The lower end of a 9 mm stainless rod, part of an outdoor spray frame, has to be fixed to the flat flank of a robot's hull. The hull offers a single M5 thread, in a clinch nut set from inside into its 3 mm sheet; the thread starts 2 mm below the surface, and nothing stands proud. With that screw as datum, the rod runs straight past it with its axis 15 mm to one side and 7.5 mm off the hull, so there are 3 mm between rod and hull. The joint takes about 100 N, mostly pressing toward the hull, and the frame must come off for repair. The hull's edge lies 20 mm from the screw on the rod's side. 40 a year.

The 3 mm between rod and hull set the thickness: a flat plate fills the gap, with the rod welded on top of it and the screw beside the rod. It is laser-cut from 304, like the rod, so the weld joins like with like and needs no paint.

The plate is 28 mm along the rod and 32 across. Its hole is off centre: 20 mm from the edge on the rod's side, level with the hull's edge, and 12 from the other. The rod is therefore backed over its full width, and almost 6 mm stay free between it and an M5 button head for the weld.

The hole is 6.6 mm for an M5 screw. That gives 0.8 mm of play all round, because a welded frame never comes out exactly true. The corners are rounded to 4 mm and the edges tumbled, as hands reach past them.

The part in build123d (millimetres):

```python
"""Rod foot."""

from build123d import *

BAND_HOLES = 20  # from the hull's outer line
TAB_W = 32
TAB_T = 3
TAB_PITCH = 44
ROD_FOOT_L = 28
CLEAR = {2.5: 2.7, 3: 3.2, 4: 4.5, 5: 5.5, 6: 6.6}
CUT = Mode.SUBTRACT
length = ROD_FOOT_L
screws = 1

with BuildPart() as tab:
    with BuildSketch():
        with Locations((0, TAB_W / 2 - BAND_HOLES)):
            RectangleRounded(length, TAB_W, 4)
        with GridLocations(TAB_PITCH, 0, screws, 1):
            Circle(CLEAR[6] / 2, mode=CUT)
    extrude(amount=TAB_T / 2, both=True)

result = tab.part
```
